On one side of a nodding robot head, a 625 ball bearing (5 x 16 x 5 mm) has to be held to the inner face of a 1.5 mm steel cheek. The bearing's outer end lies 0.5 mm inside that face, an 8 mm spacer runs from its inner ring to the yoke's arm 13 mm from the cheek, and two M3 screws come through the cheek 11.5 mm either side of the pivot. It carries half of a 1.5 kg head, and a hand may pull down with 25 N at the ear, 104 mm from the middle: some 57 N in all. We need 35,000 a year.

A 1.5 mm cheek is too thin to seat a 5 mm wide bearing, so a ring screwed to it does the job. The load is only 57 N; accuracy and thread depth set the sizes.

The seat is bored 15.99 mm for a light press on the 16 mm bearing, and 5.5 mm deep, which puts the bearing 0.5 mm below the cheek. Behind it a 13 mm hole leaves a shoulder for the outer ring and clears the 8 mm spacer.

With an outside of 30 mm, the two M3 holes lie midway in the wall, with 2 mm of metal on each side. The ring is 7.5 mm long, so the screws find thread over its full length, and 5.5 mm stays free to the yoke's arm.

Everything except the two threads is round, so the ring is turned from aluminium bar. The 0.8 mm chamfer is on the outer edge at the cheek.

The model, in FreeCAD:

```python
"""Tilt seat."""

import FreeCAD as App
import Part
from FreeCAD import Vector

BEARINGS = {"688": (8, 16, 5), "6901": (12, 24, 6), "6805": (25, 37, 7), "625": (5, 16, 5), "6802": (15, 24, 5)}
SEATS = {name: (d - (0.08 if name in ("6901", "6805") else 0.01), wide) for name, (_, d, wide) in BEARINGS.items()}  # press fits: bored in nylon, or in aluminium
SEAT_D = 30
SEAT_HOLE = 11.5
TILT_GAP = 0.5
Z = Vector(0, 0, 1)


def holes(spots, way, d, depth):
    """Holes that reach so deep to both sides of their points."""
    return [Part.makeCylinder(d / 2, 2 * depth, Vector(*p) - way * depth, way) for p in spots]


def turned(profile):
    points = [Vector(x, 0, z) for x, z in profile]
    face = Part.Face(Part.makePolygon([*points, points[0]]))
    return face.revolve(Vector(0, 0, 0), Z, 360)


SEAT_BORE = 13
TILT_SEAT = [(SEAT_D / 2 - 0.8, 0), (SEAT_D / 2, 0.8), (SEAT_D / 2, 7.5)], BEARINGS["625"][2] + TILT_GAP


def tilt_ring(outside, deep):
    """A bearing's seat with two M3 holes; z points inward from the cheek of the chassis."""
    r, length = SEATS["625"][0] / 2, outside[-1][1]
    ring = turned([*outside, (SEAT_BORE / 2, length), (SEAT_BORE / 2, deep), (r, deep), (r, 0.4), (r + 0.4, 0)])
    return ring.cut(holes([(s * SEAT_HOLE, 0, 0) for s in (1, -1)], Z, 3, length))


result = tilt_ring(*TILT_SEAT)
Part.show(result)
```
